A coating robot's waist needs a hard stop for the day its control fails. Your part turns with the turret and strikes a fixed pin in the base, 171 degrees from mid-range either way.

Datum: the downward face of the waist reducer's flange, and the waist's axis. The flange has M10 clearance holes on a 204 mm circle at ±22.5 degrees, and a 10 mm pin hole on the same circle at 0. The reducer's body, 182 across, hangs 18 mm below the face. The base's well round it is 226 across, its floor is 41 mm below the face, and a boss, 178 across at its foot, stands in its middle.

The pin points at the axis, 30 mm below the face. It is 18 mm thick and its tip is at radius 102. It bends at 29 kN, and your part must not. It works in a closed, dry space. 200 a year.

The pin is meant to yield, so the dog must stay elastic at 29 kN. It is milled from quenched and tempered 42CrMo4 flat bar in two set-ups, and blackened.

A curved body 20 mm thick follows the reducer, with its hollow side at radius 92.5 against the reducer's 91. From it a tooth reaches down to 38.5 mm, which is well past the pin's middle and clears the well's floor by 2.5.

The tooth is 16 mm long radially and about 13.8 wide. The pin pushes 10 mm from its root: 29,000 × 10 / (16 × 13.8² / 6) = 570 MPa in bending. But the pin reaches only the tooth's outer 7 mm, and as it bends it bears near radius 107, 6 mm off the tooth's middle. That twists the tooth with 29,000 × 6 / (0.22 × 16 × 13.8²) = 260 MPa, and together they make √(570² + 3 × 260²) = 730 MPa. Ordinary tempered flat bar 40 mm thick yields at 650, so a dog milled from it would not stay elastic. This bar is therefore tempered to 36 to 40 HRC, where it yields above 900 and carbide tools still mill it. The tooth's flanks lean 8.5 degrees, so at 171 degrees they lie almost flat along the pin.

Two M10 screws clamp ears milled down to 10 mm. A 10 mm dowel between them takes the side force that friction does not hold; even alone it would see 29,000 / 78.5 = 370 MPa in shear. It is a hardened pin (ISO 8734, 10 x 26), as a soft one would yield at that.

The model, in FreeCAD:

```python
"""Stop dog, drawn upside down: z = 0 is its face on the reducer's flange, +z points down, and the waist's axis is at x = y = 0."""

import math
import FreeCAD as App
import Part
from FreeCAD import Vector

CLEAR = {3: 3.4, 4: 4.5, 5: 5.5, 6: 6.6, 8: 9, 10: 11, 12: 13.5, 16: 18}
POINT = math.tan(math.radians(20)) / 2  # height of a 140 degree drill point, per diameter


def sin(degrees):
    return math.sin(math.radians(degrees))


def cos(degrees):
    return math.cos(math.radians(degrees))


def circle_of(pcd, count, start=0):
    """Evenly spaced spots on a bolt circle."""
    return [(pcd / 2 * cos(start + 360 * k / count), pcd / 2 * sin(start + 360 * k / count)) for k in range(count)]


def outline(rounds):
    """A smooth outline of arcs and their tangents, anticlockwise round circles (x, y, r); a negative r is a hollow."""
    rounds = [(Vector(x, y, 0), r) for x, y, r in rounds]
    ways = []
    for (a, ra), (b, rb) in zip(rounds, rounds[1:] + rounds[:1]):
        ways.append(math.degrees(math.atan2(b.y - a.y, b.x - a.x) - math.acos((ra - rb) / (b - a).Length)))

    def at(k, way):
        centre, r = rounds[k]
        return centre + Vector(r * cos(way), r * sin(way), 0)

    edges = []
    for k, (before, after) in enumerate(zip(ways[-1:] + ways, ways)):
        sweep = (after - before) % 360 if rounds[k][1] > 0 else -((before - after) % 360)
        edges.append(Part.Arc(at(k, before), at(k, before + sweep / 2), at(k, after)).toShape())
        edges.append(Part.LineSegment(at(k, after), at((k + 1) % len(rounds), after)).toShape())
    return Part.Wire(edges)


def slab(rounds, z0, z1):
    """An upright solid on an outline."""
    solid = Part.Face(outline(rounds)).extrude(Vector(0, 0, z1 - z0))
    return solid.translated(Vector(0, 0, z0))


CASE_PCD = 204
CASE_HOLES = circle_of(CASE_PCD, 8, 22.5)

# Milled from 42CrMo4 flat bar, quenched and tempered to 36 to 40 HRC; its dowel is a hardened pin, ISO 8734, 10 x 26
DOG_SCREWS, DOG_DOWEL = [CASE_HOLES[-1], CASE_HOLES[0]], circle_of(CASE_PCD, 1)
DOG_EAR, DOG_BODY, DOG_HEIGHT = 10, 20, 38.5
DOG_LINE = [(*DOG_SCREWS[0], 9), (91, 0, 20), (*DOG_SCREWS[1], 9), (0, 0, -92.5)]
DOG_TOOTH = [(95, -4, 2), (107, -5.8, 2), (107, 5.8, 2), (95, 4, 2)]

dog = slab(DOG_LINE, 0, DOG_BODY).fuse(slab(DOG_TOOTH, DOG_BODY, DOG_HEIGHT)).removeSplitter()

# screw holes and screw seats
for x, y in DOG_SCREWS:
    dog = dog.cut(Part.makeCylinder(11, DOG_BODY, Vector(x, y, DOG_EAR)))
    dog = dog.cut(Part.makeCylinder(CLEAR[10] / 2, DOG_EAR + 2, Vector(x, y, 0)))

# dowel: reamed 10 x 13 with a 0.4 lead, in a drilled 9.5 hole
ream, depth, lead = 10, 13, 0.4
core, deep = ream - 0.5, depth + 0.6
for x, y in DOG_DOWEL:
    dog = dog.cut(Part.makeCylinder(ream / 2, depth, Vector(x, y, 0)))
    dog = dog.cut(Part.makeCone(ream / 2 + lead, ream / 2, lead, Vector(x, y, 0)))
    drill = Part.makeCylinder(core / 2, deep, Vector(x, y, 0))
    drill = drill.fuse(Part.makeCone(core / 2, 0, core * POINT, Vector(x, y, deep)))
    dog = dog.cut(drill)

result = dog.removeSplitter()
Part.show(result)
```
